- Job: close the body of a folding quadcopter from above, hold four arm hinges and carry 4 kg of battery and payload on 20 mm straps.
- Positions in mm from the body's centre, y toward the nose, every x ±.
- Hinge blocks, M3: (58.81, 108.89), (41.01, 95.96), (72.51, 89.18), (43.39, 68.02), (53.44, −116.29), (35.64, −103.36), (67.14, −96.58), (38.01, −75.42).
- Pillars, M3: (16, 160.5), (37.5, 30), (37.5, −30), (12.5, −175.5).
- Camera plates below: tabs 5.5 × 2, 3 high, at (11.2, 148.5) and (11.2, 160).
- Tail sockets: two XT60 (window 16 × 8.2, 2.5 mm screw holes 20.4 apart) and three SMA (6.5 hole).
- Two front motors lift 100 N at y = 269. The lower plate's mid-plane lies 46 mm below.
- 400 a year, at low cost, for outdoor use.

Cost and the low in-plane stress point to 3 mm phenolic laminate, drilled and routed from sheet. It also insulates around the two power plugs.

Between the hinges, the narrowest section is at the waist. Of 84 mm, two strap slots, two long windows and a 3 mm centre hole leave 54 mm. The motors' moment gives 100 N × 268 / 46 = 583 N there, or 3.6 MPa. How far the plate flexes under the 4 kg pack still needs a test.

Six strap slots, 25 × 3 mm, lie near the edges in three pairs, so packs of different lengths can be strapped down. The XT60 windows stand side by side at y = −140.5, with the three SMA holes behind them at 14 mm pitch. Trapezoid and triangular windows save weight and pass ties and leads.

Window corners have a 1.2 mm radius for a small cutter. The tab slots get drilled corners, so that square tabs enter.

The model, in CadQuery:

```python
"""Top plate."""

import cadquery as cq
from math import cos, radians, sin, tan

PLATE_T = 3
DECK_GAP = 43                    # between the plates
CAP_HEAD_H = 3                   # the frame stands on the heads of its lower cap screws
DECK_Z = CAP_HEAD_H + PLATE_T
ARM_Z = DECK_Z + DECK_GAP / 2
HINGE_X, HINGE_Y = 62, 104.5     # where a tube's axis passes the outer screws of its fork
ARM_ANGLE = 36                   # from the cross axis
HINGE_LEAN = 12                  # front arms dip and rear arms rise as they fold, and so pass each other
ARMS = {"front left": (-1, 1), "front right": (1, 1), "rear left": (-1, -1), "rear right": (1, -1)}
M3_CLEAR = 3.2
WAIST_X, WAIST_R = 42, 20
NOSE_Y, NOSE_X, NOSE_ANGLE, NOSE_ROOT_R = 167, 19, 21, 6
NOSE_NOTCH_R = 9.5
TAIL_Y, TAIL_X = -180, 16.5
BOOM_X, BOOM_Y, BOOM_R = 25.5, -157, 15
TAIL_NOTCH = ((3.5, -167.5), (8.5, TAIL_Y))
EAR_ROOT, EAR_ROOT_R = -14, 4    # along the arm, where a rear ear leaves the tail boom
TIP_R, EAR_R = 2.5, 1
WINDOW_R = 1.2
STANDOFFS = [(side * x, y) for x, y in ((16, 160.5), (37.5, 30), (37.5, -30), (12.5, -175.5)) for side in (-1, 1)]
VENT_L, VENT_W, VENT_SLANT = 29, 5.5, 5      # the trapezoid slot for ties and leads
STRAP_L, STRAP_W, STRAP_X, STRAP_YS = 25, 3, 34.5, (-48.5, -2.5, 49.5)
BAY_X, BAY_Y, BAY_L, BAY_W, BAY_SLANT, BAY_LAND = 17.5, -2.5, 50, 10.5, 7.5, 3
CENTRE_HOLE_D, CENTRE_HOLE_Y = 3, 1
TRIANGLE_Y, TRIANGLE_W, TRIANGLE_H = 84, 30, 32
TOP_VENTS = [(0, 64.5, 180), (0, -69.5, 0), (19, -90.5, -90), (-19, -90.5, 90), (20.5, 116, -67), (-20.5, 116, 67)]
XT60_X, XT60_Y, XT60_W, XT60_L = 13.5, -140.5, 8.2, 16      # XT60E panel plug
XT60_PITCH, XT60_HOLE_D = 20.4, 2.5
SMA_D, SMA_PITCH, SMA_Y = 6.5, 14, -161                     # SMA bulkhead socket
CAMERA_GAP = 20.4                # 19 mm micro camera with its two rubber washers
CAMERA_T = 2
CAMERA_X = (CAMERA_GAP + CAMERA_T) / 2
TAB_L, TAB_YS, TAB_PLAY = 5.5, (148.5, 160), 0.2
TAB_R, TAB_RELIEF_D, TAB_RELIEF_IN = 1.02, 1.2, 0.3         # routed corners, and the drilled reliefs that clear them
FORK_OUT = 3
FORK_WAIST, FORK_WALL = 17.5, -14.5
FORK_SCREWS = ((0, -10), (-22, -10), (-0.5, 14), (-36.5, 14))


def arm_plane(side, end):
    """Level, on the tube's axis at the fork; x points out along the tube."""
    return cq.Plane(
        origin=(side * HINGE_X, end * HINGE_Y, ARM_Z),
        xDir=(side * cos(radians(ARM_ANGLE)), end * sin(radians(ARM_ANGLE)), 0),
        normal=(0, 0, 1))


def on_ear(end, level, x, y):
    """A point of a right-hand ear, given along and across its arm. level: 1 top plate, -1 bottom plate."""
    across = y + end * level * DECK_GAP / 2 * tan(radians(HINGE_LEAN))
    point = arm_plane(1, end).toWorldCoords((x, -end * across, 0))
    return point.x, point.y


def ear_holes(level):
    return [(side * x, y) for side, end in ARMS.values() for x, y in (on_ear(end, level, *screw) for screw in FORK_SCREWS)]


def crossing(a, b, c, d):
    """Where the lines a-b and c-d meet."""
    t = ((c[0] - a[0]) * (d[1] - c[1]) - (c[1] - a[1]) * (d[0] - c[0])) / ((b[0] - a[0]) * (d[1] - c[1]) - (b[1] - a[1]) * (d[0] - c[0]))
    return a[0] + t * (b[0] - a[0]), a[1] + t * (b[1] - a[1])


def rounded(corners):
    """A sketch from corners (x, y, radius)."""
    points = [(x, y) for x, y, _ in corners]
    shape = cq.Sketch().polygon(points + points[:1])
    for x, y, radius in corners:
        shape = shape.reset().vertices(cq.selectors.NearestToPointSelector((x, y, 0))).fillet(radius)
    return shape.reset()


def both_sides(corners):
    return corners + [(-x, y, radius) for x, y, radius in corners[::-1]]


def plate_outline(level):
    inner, outer = (y / cos(radians(HINGE_LEAN)) for y in (FORK_WALL, FORK_WAIST))
    rear, front = ([on_ear(end, level, x, y) for x, y in ((EAR_ROOT, inner), (FORK_OUT, inner), (FORK_OUT, outer), (EAR_ROOT, outer))] for end in (-1, 1))
    waist, boom = ((WAIST_X, 0), (WAIST_X, 1)), ((BOOM_X, 0), (BOOM_X, 1))
    cheek = ((NOSE_X, NOSE_Y), (NOSE_X + tan(radians(NOSE_ANGLE)), NOSE_Y - 1))
    return rounded(both_sides([
        (*TAIL_NOTCH[0], TIP_R), (*TAIL_NOTCH[1], TIP_R), (TAIL_X, TAIL_Y, TIP_R), (BOOM_X, BOOM_Y, BOOM_R),
        (*crossing(rear[0], rear[3], *boom), BOOM_R), (*rear[0], EAR_ROOT_R), (*rear[1], EAR_R), (*rear[2], EAR_R),
        (*crossing(rear[2], rear[3], *waist), WAIST_R), (*crossing(front[2], front[3], *waist), WAIST_R),
        (*front[2], EAR_R), (*front[1], EAR_R), (*crossing(front[0], front[1], *cheek), NOSE_ROOT_R), (NOSE_X, NOSE_Y, TIP_R)]))


def vent():
    return rounded(both_sides([(VENT_L / 2, -VENT_W / 2, WINDOW_R), (VENT_L / 2 - VENT_SLANT, VENT_W / 2, WINDOW_R)]))


def bay():
    return rounded(both_sides([(BAY_L / 2, -BAY_W / 2, WINDOW_R), (BAY_L / 2, BAY_LAND - BAY_W / 2, WINDOW_R), (BAY_L / 2 - BAY_SLANT, BAY_W / 2, WINDOW_R)]))


def box_window(width, length, radius):
    return rounded(both_sides([(width / 2, -length / 2, radius), (width / 2, length / 2, radius)]))


def tab_slots():
    return [(side * CAMERA_X, y, 0) for side in (-1, 1) for y in TAB_YS]


def tab_reliefs():
    """Drilled corners that let a square tab into a routed slot."""
    return [(x + i * ((CAMERA_T + TAB_PLAY) / 2 - TAB_RELIEF_IN), y + j * ((TAB_L + TAB_PLAY) / 2 - TAB_RELIEF_IN)) for x, y, _ in tab_slots() for i in (-1, 1) for j in (-1, 1)]


def plate_windows():
    """name: (shape, [(x, y, turn), ...])"""
    triangle = rounded([(-TRIANGLE_W / 2, 0, WINDOW_R), (TRIANGLE_W / 2, 0, WINDOW_R), (0, TRIANGLE_H, WINDOW_R)])
    return {
        "camera tab slot": (box_window(CAMERA_T + TAB_PLAY, TAB_L + TAB_PLAY, TAB_R), tab_slots()),
        "strap slot": (box_window(STRAP_W, STRAP_L, WINDOW_R), [(side * STRAP_X, y, 0) for side in (-1, 1) for y in STRAP_YS]),
        "tie slot": (vent(), TOP_VENTS),
        "waist window": (bay(), [(side * BAY_X, BAY_Y, side * 90) for side in (-1, 1)]),
        "nose window": (triangle, [(0, TRIANGLE_Y, 0)]),
        "XT60 window": (box_window(XT60_W, XT60_L, WINDOW_R), [(side * XT60_X, XT60_Y, 0) for side in (-1, 1)])}


def plate_holes(level):
    """diameter: [(x, y), ...]"""
    return {
        TAB_RELIEF_D: tab_reliefs(),
        M3_CLEAR: ear_holes(level) + STANDOFFS,
        XT60_HOLE_D: [(side * XT60_X, XT60_Y + way * XT60_PITCH / 2) for side in (-1, 1) for way in (-1, 1)],
        CENTRE_HOLE_D: [(0, CENTRE_HOLE_Y)],
        SMA_D: [(k * SMA_PITCH, SMA_Y) for k in (-1, 0, 1)]}


level = 1

part = (
    cq.Workplane("XY")
    .placeSketch(plate_outline(level))
    .extrude(PLATE_T)
    .cut(cq.Workplane("XY").center(0, NOSE_Y).circle(NOSE_NOTCH_R).extrude(PLATE_T))
    .edges("|Z")
    .edges(cq.selectors.BoxSelector((-NOSE_NOTCH_R - 1, NOSE_Y - 1, -1), (NOSE_NOTCH_R + 1, NOSE_Y + 1, PLATE_T + 1)))
    .fillet(TIP_R)
)

for shape, places in plate_windows().values():
    placed = [shape.moved(cq.Location(cq.Vector(x, y, 0), cq.Vector(0, 0, 1), turn)) for x, y, turn in places]
    part = part.cut(cq.Workplane("XY").placeSketch(*placed).extrude(PLATE_T))

for d, places in plate_holes(level).items():
    part = part.cut(cq.Workplane("XY").pushPoints(places).circle(d / 2).extrude(PLATE_T))

result = part
```
